A spray gun's tap is on the front of a kitchen machine, but its supply hose must be joined inside the cabinet below, where a hand can reach the clamp.

Datum: the tap's axis at the front panel's outer face; back, up and right are positive, in mm.
- The tap's socket has a pocket for an 8 mm pipe, 4 deep, its bottom 23 back.
- The hose tail has an equal pocket, which faces up. It may sit anywhere from 90 to 130 back, directly below the axis.
- A frame rail lies from 25 to 55 back and from 92 to 122 down. It comes from the left and ends 3 short of the axis, at an upright of the same depth, which fills the space from there to the side skin and runs from 92 down to the floor. The joint must be lower than the rail, where a hand reaches it from the left, behind the upright.
- A basin wall is 11 to the left and a side skin 27 to the right.
- Mains water at 4 bar, always on; wet surroundings. The socket takes the forces on the tap.
- Make 300 a year.

A rigid pipe brings the joint to where it can be serviced, with a single bend. It is 8 x 1 mm tube in stainless 304, which can be welded to the socket and the hose tail and left bare in the wet.

From the bottom of the socket's pocket, the centre line runs straight back to 110 mm, then down to 140 mm below the tap. That passes 51 mm behind the rail and the upright, and puts the pipe's end 18 mm below the rail. The whole pipe lies in one upright plane, with 7 mm to the basin wall.

The bend has a centre-line radius of 24 mm, three times the tube's diameter, which an ordinary bender can form without flattening the tube. Pressure hardly matters: 0.4 MPa x 3 / 1 is 1.2 MPa in the wall. The 1 mm is there for welding and handling.

CAD program (build123d, mm):

```python
"""Tap pipe. The origin is on the tap's axis at the front panel's outer face; x points right, y up and z out to the front, so back is minus z."""

from build123d import *

SKIN = 1
TAP_SOCKET, TAP_PIPE, TAP_RUN, TAP_DROP, TAP_BEND = 26, 8, 110, 140, 24  # a welded pipe brings the tap's joint down into the cabinet
TAP_PATH = [Vector(0, 0, 4 - SKIN - TAP_SOCKET), Vector(0, 0, -TAP_RUN), Vector(0, -TAP_DROP, -TAP_RUN)]

with BuildPart() as pipe:
    with BuildLine() as path:
        FilletPolyline(*TAP_PATH, radius=TAP_BEND)
    with BuildSketch(Plane(TAP_PATH[0])):
        Circle(TAP_PIPE / 2)
        Circle(TAP_PIPE / 2 - 1, mode=Mode.SUBTRACT)
    sweep(path=path.wire())

result = pipe.part
```
